- Closes a toy car's gearbox from above, holds its shafts down and keeps lint out.
- Datum: x right from the middle, y forward from the axle, z up from the box's rim; mm. Every shaft's axis lies at z 0, half in the rim.
- Rim: x ±23, y -10.2 to 31.2. A partition between motor and gears, x 9 to 10.5, is as high as the rim.
- Axle: 2 across, y 0, turning, through both sides. Fixed gear pin: 2 across, y 10, x 10 to 22.
- Motor: y 19, x -16 to 9; 20.1 round, 15.1 over its level flats; bosses 6.1 x 1.6 right, 10 x 2.3 left; terminals left, 3 long, at y 12.4 and 25.6, bridged by a capacitor at x -19.4 to -17.6, up to z 9.7.
- Gears: 15.8 across at y 0, 14.1 at y 10, 5.9 at y 19, within x 11.2 to 20.9.
- Box's screw bosses: 5 across, 0.8 proud, 1.8 pilots, at (-17.5, -4.7), (4.8, -4.7), (17.2, 27.4).
- Load: the axle pushes up with 50 N.
- Free height 15; wheel hubs at x ±23.2. 200,000 a year.

The axle's 50 N goes through this cover into three screws. Their triangle encloses the axle's middle, so all three pull: 15, 28 and 7 N by balance of moments. That suits 2.3 mm tapping screws and a moulded ABS cover.

I part it at the shafts' plane. The upper halves of all bearings are then moulded in, 2.12 mm for the axle and 2 mm for the pin, and everything can be laid in from above.

Over the axle, left of the gears, the deck is 2.2 mm thick instead of 1.4, with a rounded ridge that leaves 1.9 mm above the shaft. The gears get a hump 10.4 mm high with 1.3 mm walls. The motor's hump is lower and stops 0.15 mm above the upper flat, which keeps the motor from turning.

Shallow sockets, 5.2 mm across, fit over the box's bosses and locate the cover. Windows and an open notch at the left let terminals, capacitor and leads out. The notch leaves about 4 x 16 mm open into the motor's side, so lint can reach the motor and the axle there. It is kept from the gears by the hump's left wall, which meets the box's partition.

So the cover as drawn doesn't keep lint out. A hood must be moulded over the notch and the windows, with 1.2 mm walls and its top at z 12: that clears the capacitor by 1.1 mm and stays under the free 15. The leads then leave over the box's rim, through two notches of their own thickness in the hood's left wall, at y 22 and 25, ahead of the 30 mm tyre.

The model, in CadQuery:

```python
"""Gearbox cover, placed as in the car: z 0 is the ground, and the box's rim, the brief's z 0, lies at AXLE_Z, 15 mm up."""

import math
import cadquery as cq

WALL = 1.5
THIN = 1.2
DRAFT = 0.6  # degrees
LEAD_IN = 0.3
PLAY = 0.2  # on the diameter of the sockets that fit over the box's bosses
FINE_PLAY = 0.12  # of the small bearings that keep gears in mesh and the wheels straight
BOSS_D = 5
SCREW_HOLE = 2.5
TYRE_D = 30
AXLE_Z = TYRE_D / 2  # every shaft lies in this plane, where the covers meet the chassis
AXLE_D = 2
GEARBOX = (23, -10.2, 31.2)  # half width, rear, front
COVER_TOP = AXLE_Z + 10.4
COVER_SEAT_Z = AXLE_Z + 2.2  # under the heads of the covers' screws
GEARBOX_SCREWS = [(-17.5, -4.7), (4.8, -4.7), (17.2, 27.4)]  # two hold the cover down on the axle
MOTOR_D = 20.1
MOTOR_FLATS = 15.1
MOTOR_L = 25
MOTOR_BOSS = (6.1, 1.6)
MOTOR_REAR_BOSS = (10, 2.3)
MOTOR_PLAY = 0.15  # over and under the flats
MOTOR_TAB_X = 6.6
MODULE = 0.5
PINION_TEETH = 9
COMPOUND_TEETH = (27, 10)
AXLE_GEAR_TEETH = 30
GEAR_W = 3
PINION_W = 5
COMPOUND_Y = MODULE * (COMPOUND_TEETH[1] + AXLE_GEAR_TEETH) / 2
DRIVE_MOTOR_AT = (9, COMPOUND_Y + MODULE * (PINION_TEETH + COMPOUND_TEETH[0]) / 2)
COMPOUND_X = DRIVE_MOTOR_AT[0] + 2.9
GEAR_PIN = (2, 12, DRIVE_MOTOR_AT[0] + 1)  # diameter, length, inner end


def block(x0, x1, y0, y1, z0, z1):
    """A rib or pocket that narrows from z0 to z1."""
    plane = cq.Plane(((x0 + x1) / 2, (y0 + y1) / 2, z0), (1, 0, 0), (0, 0, math.copysign(1, z1 - z0)))
    return cq.Workplane(plane).rect(abs(x1 - x0), abs(y1 - y0)).extrude(abs(z1 - z0), taper=DRAFT)


def saddle(d, x, y, length):
    """A level bearing, half in the chassis and half in a cover, with lead-ins at the split."""
    r = d / 2
    plane = cq.Workplane("YZ", origin=(x, y, AXLE_Z))
    lead_ins = [(r - 0.2, -0.5), (r + LEAD_IN, 0), (r - 0.2, 0.5), (0.2 - r, 0.5), (-r - LEAD_IN, 0), (0.2 - r, -0.5)]
    return plane.circle(r).extrude(length).union(plane.polyline(lead_ins).close().extrude(length))


def motor_hump():
    r = MOTOR_D / 2 + 0.25
    hump = block(-MOTOR_L - 1.5, 1.5, -r - 1.4, r + 1.4, AXLE_Z, AXLE_Z + MOTOR_FLATS / 2 + MOTOR_PLAY + THIN)
    return hump.faces(">Z").edges("|X").chamfer(3)


def motor_pocket():
    r = MOTOR_D / 2 + 0.25
    pocket = block(-MOTOR_L - 0.1, 0.1, -r, r, AXLE_Z, AXLE_Z + MOTOR_FLATS / 2 + MOTOR_PLAY)
    return pocket.faces(">Z").edges("|X").chamfer(2.3)


def terminal_windows():
    return [block(-MOTOR_L - 3.4, -MOTOR_L + 0.6, side * (MOTOR_TAB_X - 0.6), side * (MOTOR_TAB_X + 1.8), COVER_TOP, AXLE_Z) for side in (-1, 1)]


def gear_room():
    half, rear, _ = GEARBOX
    x, y = DRIVE_MOTOR_AT
    room = block(x + WALL, half - 1.4, rear + 1.4, y + 3.3, AXLE_Z, COVER_TOP - 1.3)
    return room.faces(">Z").edges("|X").fillet(4.7)


def gearbox_saddles():
    d, length, pin_x = GEAR_PIN
    x, y = DRIVE_MOTOR_AT
    return [
        saddle(MOTOR_BOSS[0] + 0.1, x - 0.4, y, 2.4),
        saddle(MOTOR_REAR_BOSS[0] + 0.1, x - MOTOR_L - 2, y, 2.4),
        saddle(AXLE_D + FINE_PLAY, -GEARBOX[0] - 1, 0, 2 * GEARBOX[0] + 2),
        saddle(d, pin_x - 0.05, COMPOUND_Y, length + 0.1),
    ]


def gear_pin_pads(z0, z1):
    x = DRIVE_MOTOR_AT[0]
    return [block(a, b, COMPOUND_Y - 2.5, COMPOUND_Y + 2.5, z0, z1) for a, b in ((x + 0.4, COMPOUND_X - 0.2), (COMPOUND_X + GEAR_W + PINION_W + 0.2, GEARBOX[0] - 0.4))]


def screw_pad(x, y):
    height = COVER_SEAT_Z - AXLE_Z
    root_r = (BOSS_D + 2.4) / 2 + height * math.tan(math.radians(DRAFT))
    return cq.Workplane("XY", origin=(x, y, AXLE_Z)).circle(root_r).extrude(height, taper=DRAFT)


def screw_seats(places):
    """Sockets for the chassis's bosses, which locate a cover, and the screws' holes."""
    socket_r = (BOSS_D + PLAY) / 2
    height = COVER_SEAT_Z - AXLE_Z
    seat = (
        cq.Workplane("XZ")
        .polyline([
            (0, 0),
            (socket_r + LEAD_IN, 0),
            (socket_r, LEAD_IN),
            (socket_r, 0.8),
            (SCREW_HOLE / 2, 0.8),
            (SCREW_HOLE / 2, height),
            (0, height),
        ])
        .close()
        .revolve(360, (0, 0, 0), (0, 1, 0))
    )
    return [seat.translate((x, y, AXLE_Z)) for x, y in places]


half, rear, front = GEARBOX
x, y = DRIVE_MOTOR_AT
drive_place = (x, y, 0)  # a motor's face, with its shaft along x

gear_hump = (
    block(x + 0.1, half - 0.1, rear + 0.1, y + 4.6, AXLE_Z, COVER_TOP)
    .faces(">Z").edges("|X").fillet(6)
)
# tunnel over the axle
tunnel_r = AXLE_D / 2 + 2
tunnel = (
    cq.Workplane("YZ", origin=(-half + 0.4, 0, AXLE_Z))
    .moveTo(-tunnel_r, 0)
    .threePointArc((0, tunnel_r), (tunnel_r, 0))
    .close()
    .extrude(half + x)
)
cover = (
    block(-half + 0.1, half - 0.1, rear + 0.1, front + 0.2, AXLE_Z, AXLE_Z + 1.4)
    .union(motor_hump().translate(drive_place))
    .union(gear_hump)
    .union(block(-half + 0.1, x + 1, rear + 0.1, y - MOTOR_D / 2 - 1, AXLE_Z, COVER_SEAT_Z))  # a thicker deck that bears on the axle
    .union(tunnel)
    .union(screw_pad(*GEARBOX_SCREWS[2]))
)

room = gear_room()
for pad in gear_pin_pads(COVER_TOP, AXLE_Z):
    room = room.cut(pad)
cover = cover.cut(room)

for pocket in [motor_pocket(), *terminal_windows()]:
    cover = cover.cut(pocket.translate(drive_place))
cover = cover.cut(block(-half - 1, x - MOTOR_L - 1.55, y - 8, y + 8, COVER_TOP, AXLE_Z))  # an open notch for the capacitor and the leads
for seat in gearbox_saddles() + screw_seats(GEARBOX_SCREWS):
    cover = cover.cut(seat)

result = cover
```
